Base frame of a four-wheeled pool robot; it carries everything else. Sizes in mm from the floor midway between the wheels: x rearward, z up.

- Wheel bushes: bore 20.9 tapering to 20.4, y ±150 to ±174, at x ±95, z 85. Tyre load acts at y ±181.
- Brush shafts: 15.7 across, through the sides at x −122.5, z 45.7. Brush: 94 across.
- Power box, lowered in: four feet at x −48 and 28, y ±95, z 15.5. Its 18 mm shaft noses leave at x 0, z 85.
- Tub screws: x 163, z 80, y ±24 and ±101; x −148, z 114, y ±70.
- Basket door: hinge x 63.5, z 22, rising 9° rearward; inlet 28 × 154 at x 98.
- Five idlers, 20 × 7, z 14: x −42, y 0 and ±58; x 40, y ±118.
- Drain flaps, 38 × 56: x 28, y ±52.
- Floats, 56 × 17: x 102, y ±127.
- 150 N, at worst on two wheels.
- Chlorinated water; 20,000 yearly.

So many fixed points on one part, 20,000 times a year, call for a single injection moulding. I use ABS with 3.5 mm walls. Four slides form the side plates and the end bosses.

The shape is a tray between two side plates, with its floor 12 mm up. An arched tunnel at the front houses the brush.

Each stub axle is three crossed ribs, 2.4 mm thick, round a 9.8 mm core. That keeps the plastic thin where a solid 21 mm stub would sink. Two wheels may carry 75 N each. The weakest section is where the bush starts, 31 mm inside the tyre load: 75 × 31 / 270 mm³ = 9 MPa.

The slots for the shaft noses open upward, so the power box drops straight in. Around the inlet a 6 mm spigot stands up into the basket door. It locates the basket and keeps dirt from slipping past. Idlers sit in pockets that open downward, and ribs stiffen floor and sides.

The part in FreeCAD (millimetres):

```python
"""Chassis."""

import FreeCAD as App
import Part
from FreeCAD import Vector
import math

DRAFT = 0.6
WALL = 3.5
COVER_WALL = 2.5
PLAY = 0.3
PILOT = 2.3
BOSS = 6.5
BIG_PILOT, BIG_BOSS, BIG_CLEAR = 3.3, 9.0, 4.6  # ST4.2 screws
SIDES = (-1, 1)
SKIN = [(60, -162, 168, 154.0), (102, -156, 165, 153.4), (144, -144, 159.6, 152.2), (186, -127, 153.5, 148), (228, -105, 146, 134), (270, -79, 137.5, 107)]
CORNER_R = 32
MODULE = 2
PINION_TEETH = 19
RING_TEETH = 76
INNER_TEETH = 68
ROLLER_TEETH = 20
TYRE_R = 85
AXLE_X, AXLE_Z = MODULE * (PINION_TEETH + RING_TEETH) / 2, TYRE_R
WHEEL_Y = 158
HUB_D = 31
HUB_Z = (-8, 24)
STUB_R = 10.4
STUB_TOP = 16
ROLLER_OFFSET, ROLLER_ANGLE = MODULE * (INNER_TEETH - ROLLER_TEETH) / 2, 235
ROLLER_X = -AXLE_X + ROLLER_OFFSET * math.cos(math.radians(ROLLER_ANGLE))
ROLLER_Z = AXLE_Z + ROLLER_OFFSET * math.sin(math.radians(ROLLER_ANGLE))
JOURNAL_D = 15.6
FLOOR_Z, SIDE_Y, GUARD_R, GUARD_Y, TUNNEL_R = 12, 140, 72.5, 156.5, 50.5
FRONT_X, FRONT_TOP, REAR_X, REAR_TOP, HEEL = -140, 125, 156, 97, (137, 40)
SHELF_Z, SHELF_HALF = 75.5, 121
SIDE_RIB_XS, FLOOR_RIB_YS, SLOT_RIB_X, SLOT_RIB_L = (-112, -84, -56, -28), (26, 82), 13.5, 76
MOUTH_X, MOUTH_HALF, SPRUE_X = (84, 112), 77, 54
SPIGOT_H, SPIGOT_TAPER, SPIGOT_BORE = 6, 12, (86.8, 108, 73.8)  # front, rear and half width of the bore
GUIDE_X, GUIDE_Y, REST_Y = (72, 132), 118, 100
SUPPORTS = [(-42, -58), (-42, 0), (-42, 58), (40, -118), (40, 118)]
SUPPORT_Z, SUPPORT_D, SUPPORT_W, SUPPORT_AXLE, SUPPORT_SCREW = 14, 20, 7, 3.5, (6.2, 10.2)
DRAIN_X, DRAIN_Y, DRAIN_FLAP, DRAIN_SCREW = 28, 52, (38, 56, 1.5), (-13, 18)
DRAIN_HOLE, DRAIN_SEAT = 5.9, FLOOR_Z - 0.8 * DRAIN_FLAP[2]
FLOOR_RIB_TOP, SIDE_RIB_Y, GUARD_SPOKES = 34, 117, 12
TUB_FRONT_Z = 104
TUB_REAR_Z = 72
REAR_SCREW_YS, REAR_SCREW_Z, REAR_PAD_X = (-101, -24, 24, 101), 80, 163.2
FRONT_SCREW_YS, FRONT_SCREW_Z, FRONT_PAD_X = (-70, 70), 114, -148.4
FEET = [(x, side * 95) for x in (-48, 28) for side in SIDES]
GLAND_D = 18
BASKET_SEATED = (63.5, 0, 22)
DOOR_SLOPE = 9
DOOR_DEPTH = 6
DUCT_X = (18, 50)
DUCT_HALF = 79

UP, DOWN = Vector(0, 0, 1), Vector(0, 0, -1)
REARWARD, FORWARD = Vector(1, 0, 0), Vector(-1, 0, 0)
RIGHT, LEFT = Vector(0, 1, 0), Vector(0, -1, 0)
FAR = 400


def slope(angle):
    return math.tan(math.radians(angle))


def polar(r, angle):
    return r * math.cos(math.radians(angle)), r * math.sin(math.radians(angle))


def slab(x0, x1, y0, y1, z0, z1):
    return Part.makeBox(x1 - x0, y1 - y0, z1 - z0, Vector(x0, y0, z0))


def polygon(points):
    return Part.makePolygon(points + points[:1])


def outline(x0, x1, y0, y1, r, z, grow=0.0):
    """A rectangle with round corners at height z."""
    x0, x1, y0, y1 = x0 - grow, x1 + grow, y0 - grow, y1 + grow
    if not r:
        return polygon([Vector(x0, y0, z), Vector(x1, y0, z), Vector(x1, y1, z), Vector(x0, y1, z)])
    r += grow
    corners = [(x1 - r, y0 + r), (x1 - r, y1 - r), (x0 + r, y1 - r), (x0 + r, y0 + r)]
    arcs = [[Vector(x, y, z) + Vector(*polar(r, 90 * k - 90 + a), 0) for a in (0, 45, 90)] for k, (x, y) in enumerate(corners)]
    edges = []
    for k, arc in enumerate(arcs):
        edges.append(Part.Arc(*arc).toShape())
        edges.append(Part.LineSegment(arc[2], arcs[(k + 1) % 4][0]).toShape())
    return Part.Wire(edges)


def drafted(x0, x1, y0, y1, z0, z1, r=0, draft=DRAFT, grow=0.0):
    """A block of these sizes at z0 that narrows toward z1; a negative draft widens it."""
    start = outline(x0, x1, y0, y1, r, z0, grow)
    end = outline(x0, x1, y0, y1, r, z1, grow - abs(z1 - z0) * slope(draft))
    return Part.makeLoft([start, end], True, True)


def turned(at, way, profile):
    """A solid of revolution from (radius, distance along way)."""
    at = Vector(*at)
    out = Vector(way.z, 0, way.x + way.y)  # square to way
    face = Part.Face(polygon([at + out * r + way * h for r, h in profile]))
    return face.revolve(at, way, 360)


def peg(at, way, d, length, draft=DRAFT):
    """A round pin or hole, d across at its start, that narrows along way; a negative draft widens it."""
    return turned(at, way, [(0, 0), (d / 2, 0), (d / 2 - length * slope(draft), length), (0, length)])


def bore(at, way, d, depth, lead=0.4, draft=0.0):
    """A hole with a lead-in chamfer at its mouth."""
    return turned(at, way, [(0, 0), (d / 2 + lead, 0), (d / 2, lead), (d / 2 - depth * slope(draft), depth), (0, depth)])


def pilot(at, way, depth, d=PILOT):
    """The cored hole of a thread-forming screw."""
    return bore(at, way, d, depth, 0.3, DRAFT)


def across(points, y0, y1):
    """A polygon of (x, z) drawn along y."""
    return Part.Face(polygon([Vector(x, y0, z) for x, z in points])).extrude(Vector(0, y1 - y0, 0))


def drum(x, z, r, y0, y1):
    return Part.makeCylinder(r, y1 - y0, Vector(x, y1, z), LEFT)


def paired(*shapes):
    """Features of the right side with their twins on the left."""
    return [*shapes, *Part.Compound(list(shapes)).mirror(Vector(0, 0, 0), RIGHT).Solids]


def outboard(x, y, z, turn=0.0):
    """A place whose z points out along an axle, turned about that axle."""
    return App.Placement(Vector(x, y, z), App.Rotation(Vector(1, 0, 0), -90) * App.Rotation(Vector(0, 0, 1), turn)).toMatrix()


def flanks(inset=0.0):
    """The walls of the body, all round."""
    sections = []
    for k, (z, front, rear, half) in enumerate(SKIN):
        below, above = SKIN[max(k - 1, 0)], SKIN[min(k + 1, len(SKIN) - 1)]
        a, b, c = (inset * math.hypot(1, (above[i] - below[i]) / (above[0] - below[0])) for i in (1, 2, 3))
        sections.append(outline(front + a, rear - b, c - half, half - c, CORNER_R - inset, z))
    return Part.makeLoft(sections, True, False, False, 8)


def tray(inset=0.0, half=FAR):
    """The side view of floor, brush tunnel and end walls, drawn across the robot."""
    r, top = TUNNEL_R + inset, 200
    lean = lambda height: height * slope(DRAFT)
    corners = [
        (ROLLER_X + r, ROLLER_Z),
        (ROLLER_X + r + lean(ROLLER_Z - FLOOR_Z), FLOOR_Z + inset),
        (HEEL[0] - inset / 2, FLOOR_Z + inset),
        (REAR_X - inset, HEEL[1] + inset / 3),
        (REAR_X - inset + lean(top - HEEL[1]), top),
        (FRONT_X + inset - lean(top - ROLLER_Z - r), top),
        (FRONT_X + inset, ROLLER_Z + r + 0.4),
        (ROLLER_X, ROLLER_Z + r),
    ]
    points = [Vector(x, -half, z) for x, z in corners]
    walls = [Part.LineSegment(a, b).toShape() for a, b in zip(points, points[1:])]
    dx, dz = polar(r, 45)
    tunnel = Part.Arc(points[-1], Vector(ROLLER_X + dx, -half, ROLLER_Z + dz), points[0]).toShape()
    return Part.Face(Part.Wire([*walls, tunnel])).extrude(Vector(0, 2 * half, 0))


def seated():
    """The place of the shut door of the seated basket."""
    return App.Placement(Vector(*BASKET_SEATED), App.Rotation(Vector(0, 1, 0), -DOOR_SLOPE)).toMatrix()


def under_door(lift=0.0):
    """All that lies below that door."""
    return slab(-FAR, FAR, -FAR, FAR, -FAR, lift - DOOR_DEPTH).transformed(seated())


def roller_bore():
    return bore((ROLLER_X, WHEEL_Y - 0.5, ROLLER_Z), LEFT, JOURNAL_D + 0.4, 24, draft=DRAFT)


def chassis_pilots():
    """Holes for the screws of the tub: rear ones, front ones."""
    rear = [pilot((REAR_PAD_X, y, REAR_SCREW_Z), FORWARD, 8.5) for y in REAR_SCREW_YS]
    front = [pilot((FRONT_PAD_X, y, FRONT_SCREW_Z), REARWARD, 9) for y in FRONT_SCREW_YS]
    return rear + front


def floor_openings():
    """Windows and screw holes through the floor."""
    slots = [drafted(DRAIN_X + dx - 2, DRAIN_X + dx + 2, side * DRAIN_Y - 22, side * DRAIN_Y + 22, FLOOR_Z, FLOOR_Z + WALL, 1.5) for side in SIDES for dx in (-2, 5, 12)]
    return [*slots, *(peg((x, y, FLOOR_Z), UP, BIG_CLEAR, WALL, 0) for x, y in FEET)]


def mouth(grow=0.0):
    return drafted(*MOUTH_X, -MOUTH_HALF, MOUTH_HALF, FLOOR_Z, FLOOR_Z + 16, 3, 1, grow)


def mouth_spigot():
    """Stands in the inlet of the basket door: it locates the basket, and keeps the dirt from passing it by."""
    spigot = drafted(DUCT_X[0] + 2, DUCT_X[1] - 2, 2 - DUCT_HALF, DUCT_HALF - 2, -DOOR_DEPTH, SPIGOT_H - DOOR_DEPTH, 3, SPIGOT_TAPER, -0.2)
    return spigot.transformed(seated())


def mouth_passage():
    front, rear, half = SPIGOT_BORE
    return [mouth().common(under_door(-COVER_WALL)), drafted(front, rear, -half, half, FLOOR_Z, FLOOR_Z + 24, 1.5).common(under_door(SPIGOT_H))]


def support_pocket(x, y, grow=0.0):
    """The pocket of a support wheel and the slot of its axle, open downward."""
    half_x, half_y, slot = SUPPORT_D / 2 + 1.5, SUPPORT_W / 2 + 0.6, SUPPORT_AXLE / 2 + 0.15
    return [
        drafted(x - half_x, x + half_x, y - half_y, y + half_y, FLOOR_Z, SUPPORT_Z + half_x + grow, 1, DRAFT, grow),
        drafted(x - slot, x + slot, y - 13, y + 13, FLOOR_Z, SUPPORT_Z + slot + grow, 0, DRAFT, grow),
    ]


SUPPORT_SCREWS = [(x + SUPPORT_SCREW[0], y + side * SUPPORT_SCREW[1]) for x, y in SUPPORTS for side in SIDES]
DRAIN_SCREWS = [(DRAIN_X + DRAIN_SCREW[0], side * DRAIN_Y + end * DRAIN_SCREW[1]) for side in SIDES for end in SIDES]
STUB_END = WHEEL_Y + STUB_TOP


def between_plates():
    return drafted(-FAR, FAR, 4.2 - SIDE_Y, SIDE_Y - 4.2, FLOOR_Z, 200, draft=-DRAFT)


def beside_tray():
    """The room between the side plates that opens downward."""
    return drafted(-FAR, FAR, 2.6 - SIDE_Y, SIDE_Y - 2.6, -20, 200, grow=20 * slope(DRAFT))


def baffle(x, top, way):
    """The flange on an end wall that reaches to the tub, so that the pump draws through the basket."""
    body = flanks(WALL + PLAY).common(slab(-FAR, FAR, -FAR, FAR, 0, top))
    plan = max(body.Faces, key=lambda face: face.CenterOfMass.z)
    wedge = across([(x - way, top), (x - way, top - 2.8), (x + way * 20, top - 2.4), (x + way * 20, top)], 2 - SIDE_Y, SIDE_Y - 2)
    return plan.extrude(Vector(0, 0, -3)).common(wedge)


inside, outside, floor = between_plates(), beside_tray(), FLOOR_Z + WALL

# tray between two side plates
chassis = tray(0, SIDE_Y).common(slab(-FAR, FAR, -FAR, FAR, 0, REAR_TOP))
chassis = chassis.fuse([drum(x, AXLE_Z, GUARD_R, -SIDE_Y, SIDE_Y) for x in (-AXLE_X, AXLE_X)])
chassis = chassis.fuse(slab(-AXLE_X, AXLE_X, -SIDE_Y, SIDE_Y, AXLE_Z, AXLE_Z + GUARD_R - 2)).removeSplitter()
chassis = chassis.cut([tray(WALL).common(inside), outside.cut(tray())])
chassis = chassis.cut([inside.common(slab(REAR_X - 6, FAR, -FAR, FAR, REAR_TOP, FAR)), inside.common(slab(-FAR, FRONT_X + 6, -FAR, FAR, FRONT_TOP, FAR))])

# wheel guards, and ribbed stub axles
for x in (-AXLE_X, AXLE_X):
    depth, stub = GUARD_Y - SIDE_Y, STUB_END - SIDE_Y
    guard = turned((x, SIDE_Y, AXLE_Z), RIGHT, [(GUARD_R - 2.8, 0), (GUARD_R, 0), (GUARD_R - 0.2, depth), (GUARD_R - 2.6, depth)])
    chassis = chassis.fuse(paired(guard, peg((x, SIDE_Y, AXLE_Z), RIGHT, BIG_BOSS + 0.8, stub)))
    spokes = [drafted(STUB_R + 1, GUARD_R - 1, -1.1, 1.1, 0, 8).transformed(outboard(x, SIDE_Y, AXLE_Z, a)) for a in range(0, 360, 360 // GUARD_SPOKES)]
    chassis = chassis.fuse(paired(*spokes))
    for r, half, height in ((HUB_D / 2, 1.15, WHEEL_Y + HUB_Z[0] - PLAY - SIDE_Y), (STUB_R, 1.2, stub)):
        ribs = [drafted(-r, r, -half, half, 0, height).transformed(outboard(x, SIDE_Y, AXLE_Z, a)) for a in (0, 60, 120)]
        chassis = chassis.fuse(paired(*ribs))
    chassis = chassis.cut(paired(pilot((x, STUB_END, AXLE_Z), LEFT, stub, BIG_PILOT)))
chassis = chassis.fuse(paired(peg((ROLLER_X, SIDE_Y, ROLLER_Z), RIGHT, JOURNAL_D + 6.4, WHEEL_Y - 0.5 - SIDE_Y)))
chassis = chassis.cut(paired(roller_bore()))

# slots for the glands of the power box, and the shelves that meet the tub
slot = GLAND_D / 2 + PLAY
chassis = chassis.cut([drum(0, AXLE_Z, slot, -FAR, FAR), across([(-slot, AXLE_Z), (slot, AXLE_Z), (slot + 1.5, 170), (-slot - 1.5, 170)], -FAR, FAR)])
chassis = chassis.fuse(paired(drafted(-25.5, 25.5, -1.5, 1.5, 0, GUARD_Y - SIDE_Y).transformed(outboard(0, SIDE_Y, SHELF_Z - 1.5))))
chassis = chassis.fuse(paired(*(drafted(-1.3, 1.3, -SLOT_RIB_L, 0, 0, 6).transformed(outboard(end * SLOT_RIB_X, SIDE_Y, SHELF_Z - 1)) for end in SIDES)))
chassis = chassis.fuse(across([(REAR_X, TUB_REAR_Z), (REAR_PAD_X, TUB_REAR_Z + 0.2), (REAR_PAD_X, TUB_REAR_Z + 2.4), (REAR_X, TUB_REAR_Z + 2.6)], -SHELF_HALF, SHELF_HALF))
chassis = chassis.fuse(across([(FRONT_X, TUB_FRONT_Z), (FRONT_PAD_X, TUB_FRONT_Z + 0.2), (FRONT_PAD_X, TUB_FRONT_Z + 2.4), (FRONT_X, TUB_FRONT_Z + 2.6)], -SHELF_HALF, SHELF_HALF))
chassis = chassis.fuse([baffle(FRONT_X, FRONT_TOP, -1), baffle(REAR_X, REAR_TOP, 1)])
chassis = chassis.fuse([peg((REAR_PAD_X, y, REAR_SCREW_Z), FORWARD, BOSS, REAR_PAD_X - REAR_X, -DRAFT) for y in REAR_SCREW_YS])
chassis = chassis.fuse([peg((FRONT_PAD_X, y, FRONT_SCREW_Z), REARWARD, BOSS, FRONT_X - FRONT_PAD_X, -DRAFT) for y in FRONT_SCREW_YS])
chassis = chassis.cut(chassis_pilots())

# ribs along the floor and up the side plates, and gussets between tunnel and front wall
chassis = chassis.fuse(paired(*(drafted(ROLLER_X + TUNNEL_R + 2, BASKET_SEATED[0] - 12, y - 1.3, y + 1.3, floor, FLOOR_RIB_TOP) for y in FLOOR_RIB_YS)))
chassis = chassis.fuse(paired(*(drafted(x - 0.7, x + 0.7, SIDE_RIB_Y, SIDE_Y - 2.5, FRONT_TOP, floor, draft=-DRAFT).common(tray(1)) for x in SIDE_RIB_XS)))
chassis = chassis.fuse([drafted(FRONT_X + 1, FRONT_X + 21, y - 0.9, y + 0.9, FRONT_TOP - 2, ROLLER_Z, draft=-DRAFT).common(tray(1)) for y in range(-120, 121, 30)])

# suction mouth, and the rests and guides of the basket
chassis = chassis.fuse([mouth(COVER_WALL).common(under_door()), mouth_spigot()])
chassis = chassis.fuse(paired(drafted(BASKET_SEATED[0] + 6, HEEL[0] - 6, REST_Y - 1.1, REST_Y + 1.1, floor, 30).common(under_door())))
for x in GUIDE_X:
    rib = drafted(x - 1.6, x + 1.6, GUIDE_Y, SIDE_Y - 0.5, floor, 110)
    top_edge = [e for e in rib.Edges if e.CenterOfMass.z > 109 and e.CenterOfMass.y < GUIDE_Y + 2]
    chassis = chassis.fuse(paired(rib.makeChamfer(12, top_edge)))

# pockets of the support wheels and bosses in the floor
chassis = chassis.fuse([pocket for x, y in SUPPORTS for pocket in support_pocket(x, y, COVER_WALL)])
chassis = chassis.fuse([peg((x, y, floor), UP, BIG_BOSS, 9.5) for x, y in SUPPORT_SCREWS])
chassis = chassis.fuse([boss for x, y in DRAIN_SCREWS for boss in (peg((x, y, floor), UP, BOSS, 6.5), peg((x, y, FLOOR_Z), DOWN, DRAIN_HOLE - 0.1, FLOOR_Z - DRAIN_SEAT))])
chassis = chassis.fuse(peg((SPRUE_X, 0, FLOOR_Z), DOWN, 6, FLOOR_Z - DRAIN_SEAT, 10))
chassis = chassis.cut([pocket for x, y in SUPPORTS for pocket in support_pocket(x, y)])
chassis = chassis.cut([pilot((x, y, FLOOR_Z), UP, 10.5, BIG_PILOT) for x, y in SUPPORT_SCREWS])
chassis = chassis.cut([pilot((x, y, DRAIN_SEAT), UP, 9.3) for x, y in DRAIN_SCREWS])
chassis = chassis.cut([*mouth_passage(), *floor_openings()])

result = chassis.removeSplitter()
Part.show(result)
```
